- Seat and heat sink for an 8 W video unit in the belly of a small quadcopter.
- Datum: frame centre on the floor, z up.
- Lower plate: z 8 to 9.5, with a 36.9 mm square opening turned 45°. M2 screws come up through it at (14.75, 14.75), (−14.75, 14.75) and the two points opposite.
- Video unit: 32.5 x 30.5 mm, turned 45°, its underside at z 8. Four M1.6 screws come down through it, 18 mm out on the x and y axes, with tips at z 6.2.
- Stay 4 mm or more off the floor. Posts stand 29.2 mm out on the axes above the plate.
- A stone may push up with 100 N.
- Propellers blow past it in flight.
- 1,000 needed a year.

Heat has to go from the unit's flat underside into moving air by the shortest way, so the cover is one piece of 6061 aluminium, milled from the finned side first and then turned over for the seat. The floor under the unit is 1.8 mm thick, just the depth that the M1.6 threads use, and 1 mm fins stand below it at z 5.2.

The face is only 36.6 mm square. At 8 W and a 40 K rise it needs about 150 W/m²K. Along a plate this short, air at 20 m/s gives only about 90, and at 10 m/s about 65. Fins and bevel bring the surface to some 1,800 mm², so the rise is still 8 / (90 × 0.0018) = 49 K at 20 m/s and about 70 K at 10 m/s. The cover alone therefore misses the 40 K in flight, and it can't cool the unit on the bench. The lower plate draws off some heat through the ears, but how much is open: measure the unit at 8 W in a hover before a batch is milled. If it gets hotter than its maker allows, let the fins reach down to z 4, the lowest they may go: that brings the surface to some 2,300 mm² and the rise to 8 / (90 × 0.0023) = 39 K at 20 m/s, but still about 54 K at 10 m/s. If the unit is too hot even then, it has to run below 8 W, and the cover misses its brief.

It drops into the plate from above. Four 5 mm wide ears rest on the plate and are tapped M2 over 2.5 mm; a stone's 100 N pulls each screw with 25 N. A bevel round the lower edge lets stones slide off. The rim is 1 mm thick and stands full height only behind the ears, which saves mass.

CAD program (CadQuery, mm):

```python
"""Cover."""

from math import sqrt
import cadquery as cq

BOARD_PATTERN = 25.5  # the video unit's screws, a square turned 45 degrees
BOARD_SCREW = BOARD_PATTERN / sqrt(2)
M2 = 2
M16 = 1.6
RIM_Z = 8
BOTTOM_T = 1.5
BAY_Z = RIM_Z + BOTTOM_T
COVER_SIDE, COVER_ROUND, COVER_SCREW = 36.6, 4.5, 14.75
COVER_FIN_Z, COVER_FACE_Z, COVER_FLOOR_Z, COVER_TOP_Z = 5.2, 6.2, 8, 12
COVER_POCKET, COVER_POCKET_ROUND = 34.6, 3.5
COVER_RIM_Z, EAR_BACK_W = 10, 9  # the rim has its full height only behind the ears
EAR_W, EAR_ROUND = 5, 1.7
FIN_W, FIN_X, FIN_ROUND, FIN_BEVEL = 1.2, (2.25, 4.85, 7.45), 0.7, 0.3
FIN_OUTER, FIN_INNER, FIN_SHORT = 20.9, 14.7, 4.8  # where the slanted ends cross the y axis
COVER_PAD = [(12.5, 8.7, 0.5), (9.4, 5.6, 0.5), (9.4, -8, 0.7), (2.6, -14.8, 0.5), (2.6, -21.9), (22.75, -1.75),
             (20.95, 0.05, 0.4), (18.9, -2, 1.8), (16.2, -2, 1.8), (16.2, 5, 0.5)]
COVER_SLOT = [(13.9, 4.8, 0.7), (11.2, 2.1, 0.7), (11.2, -7.7, 0.7), (13.9, -5, 0.7)]


def level(z):
    return cq.Workplane("XY", origin=(0, 0, z))


def outline(corners, z0, z1):
    """A prism on a polygon whose corners are (x, y) or (x, y, radius)."""
    body = level(z0).polyline([c[:2] for c in corners]).close().extrude(z1 - z0)
    for x, y, radius in (c for c in corners if len(c) == 3):
        body = body.edges(cq.selectors.NearestToPointSelector((x, y, (z0 + z1) / 2))).fillet(radius)
    return body


def pair(x, y):
    return [(x, y), (-x, y)]


def cross(radius):
    return [(radius, 0), (0, radius), (-radius, 0), (0, -radius)]


def turned(body, angle):
    return body.rotate((0, 0, 0), (0, 0, 1), angle)


COVER_SCREWS = pair(COVER_SCREW, COVER_SCREW) + pair(-COVER_SCREW, -COVER_SCREW)


def diamond(side, radius, z0, z1):
    return turned(level(z0).rect(side, side).extrude(z1 - z0).edges("|Z").fillet(radius), 45)


def cover_flange():
    flange = diamond(COVER_SIDE, COVER_ROUND, BAY_Z, COVER_TOP_Z)
    for angle in (45, 135):
        ears = level(BAY_Z).slot2D(2 * sqrt(2) * COVER_SCREW + EAR_W, EAR_W, angle)
        flange = flange.union(ears.extrude(COVER_TOP_Z - BAY_Z))
    root = sqrt(COVER_SIDE**2 + EAR_W**2) / 2
    return (
        flange.edges("|Z")
        .filter(lambda e: abs(sqrt(e.Center().x**2 + e.Center().y**2) - root) < 0.01)
        .fillet(EAR_ROUND)
    )


def cover_corners():
    """Where the rim is low."""
    pitch = EAR_BACK_W + COVER_SIDE / 2
    corners = level(COVER_RIM_Z).rarray(pitch, pitch, 2, 2).rect(COVER_SIDE / 2, COVER_SIDE / 2)
    return turned(corners.extrude(COVER_TOP_Z - COVER_RIM_Z), 45)


def cover_fins():
    """Fins and pads; the pattern repeats after half a turn."""
    w, jog = FIN_W / 2, FIN_W / sqrt(2)
    x0 = FIN_X[0]
    z = (COVER_FIN_Z, COVER_FACE_Z)
    half = [(x0 - w, x0 - w + jog, FIN_ROUND), (x0 - w, FIN_OUTER - x0 + w), (x0 + w, FIN_OUTER - x0 - w), (x0 + w, x0 + w - jog)]
    middle = outline(half + [(-c[0], -c[1], *c[2:]) for c in half], *z)

    side = outline(COVER_PAD, *z).cut(outline(COVER_SLOT, *z))
    side = side.union(outline([(x0 - w, x0 - w - FIN_INNER), (x0 + w, x0 + w - FIN_INNER), (x0 + w, x0 + w - FIN_SHORT), (x0 - w, x0 - w - FIN_SHORT)], *z))
    for x in FIN_X[1:]:
        side = side.union(outline([(x - w, x - w - FIN_INNER), (x + w, x + w - FIN_INNER), (x + w, FIN_OUTER - x - w), (x - w, FIN_OUTER - x + w)], *z))
    return middle.union(side).union(turned(side, 180))


dome = diamond(COVER_SIDE, COVER_ROUND, COVER_FIN_Z, BAY_Z).faces("<Z").edges().chamfer(RIM_Z - COVER_FIN_Z)

cover = (
    cover_fins()
    .faces("<Z").edges().chamfer(FIN_BEVEL)
    .union(diamond(2 * COVER_SIDE, COVER_ROUND, COVER_FACE_Z, BAY_Z))
    .intersect(dome)
    .union(cover_flange())
    .cut(diamond(COVER_POCKET, COVER_POCKET_ROUND, COVER_FLOOR_Z, COVER_TOP_Z))
    .cut(cover_corners())
    .copyWorkplane(level(COVER_TOP_Z))
    .pushPoints(COVER_SCREWS).hole(M2)
    .pushPoints(cross(BOARD_SCREW)).hole(M16)
)

result = cover
```
